The radio of our robot stands in an open recess in the nose, in the rain. I need the plate it stands on.

Datum is the plate's middle, y toward the tail. The plate drops into a rebate of 78.6 x 116.6 with corners of 7, milled 3.04 deep into the casting, and should end level with the rim. The floor has M3 threads, right through into the robot, at (±25, −15) and (±25, 31) for the plate, and at (±31, −36) and (±31, 24) for the radio. A cable hole of 22 x 48, corners 6, goes through the floor at (0, −1), with a seal round it under the plate. The radio's flat base, 72 x 76, is centred at (0, −6) and covers that hole; its lead drops straight through. No water may reach the hole from above either. 100 a year.

Water could reach the hole at two joints, under the plate and under the radio. The floor's seal deals with the first. For the second I mill a groove, 2.4 wide and 1.6 deep, into the top, with its middle line 3.5 outside the cable hole. A 2 mm cord in it is squeezed by a fifth under the radio's base.

The radio also lies over the plate's own screws, so these are countersunk to 6.8 and nothing lifts the base off its seal. The radio's screws pass through 3.4 holes into the floor. Since the floor's threads are open below, all eight screws are set with thread locker, which keeps the water out there.

The blank is laser-cut from 3.04 sheet, 5052 for its resistance to weather, at 78 x 116. That leaves 0.3 a side in the rebate and brings the top level with the rim. Under the groove 1.4 mm of metal remains. There are two spare 3.4 holes as well.

CAD program (build123d, mm):

```python
"""Recess plate: its middle at the origin, its underside at z = 0.

The y values below are measured from the robot's origin, where the plate's middle lies at PLATE_Y; the program shifts them by that much.
"""

from build123d import *

GROOVE_W = 2.4
GROOVE_DEEP = 1.6
CLEAR = {3: 3.4, 4: 4.5, 5: 5.5, 6: 6.6}
PLATE_W, PLATE_L, PLATE_T, PLATE_Y = 78, 116, 3.04, -271
OBLONG_W, OBLONG_L, OBLONG_R, OBLONG_Y = 22, 48, 6, -272
OBLONG_SEAL = 3.5  # from the hole's edge to the middle of its seal's groove
PLATE_SCREWS = [(x, y) for x in (-25, 25) for y in (-286, -240)]
PLATE_SINK_D = 6.8
SPARE_HOLES = [(25, -254), (-25, -272)]
RADIO_Y = -277
RADIO_SCREWS = [(x, RADIO_Y + y) for x in (-31, 31) for y in (-30, 30)]


def oblong(margin=0):
    """The cable hole through the plate and the floor under it, grown by a margin."""
    with BuildSketch() as window:
        with Locations((0, OBLONG_Y)):
            RectangleRounded(OBLONG_W + 2 * margin, OBLONG_L + 2 * margin, OBLONG_R + margin)
    return window.sketch


def oblong_groove():
    with BuildSketch() as groove:
        add(oblong(OBLONG_SEAL + GROOVE_W / 2))
        add(oblong(OBLONG_SEAL - GROOVE_W / 2), mode=Mode.SUBTRACT)
    return groove.sketch


with BuildPart() as plate:
    with BuildSketch():
        RectangleRounded(PLATE_W, PLATE_L, 7)
        with Locations((0, -PLATE_Y)):
            add(oblong(), mode=Mode.SUBTRACT)
        with Locations(*[(x, y - PLATE_Y) for x, y in RADIO_SCREWS + SPARE_HOLES]):
            Circle(CLEAR[3] / 2, mode=Mode.SUBTRACT)
    extrude(amount=PLATE_T)
    with BuildSketch(Plane(origin=(0, -PLATE_Y, PLATE_T))):
        add(oblong_groove())
    extrude(amount=-GROOVE_DEEP, mode=Mode.SUBTRACT)
    with Locations(*[(x, y - PLATE_Y, PLATE_T) for x, y in PLATE_SCREWS]):
        CounterSinkHole(CLEAR[3] / 2, PLATE_SINK_D / 2, counter_sink_angle=90)

result = plate.part
```
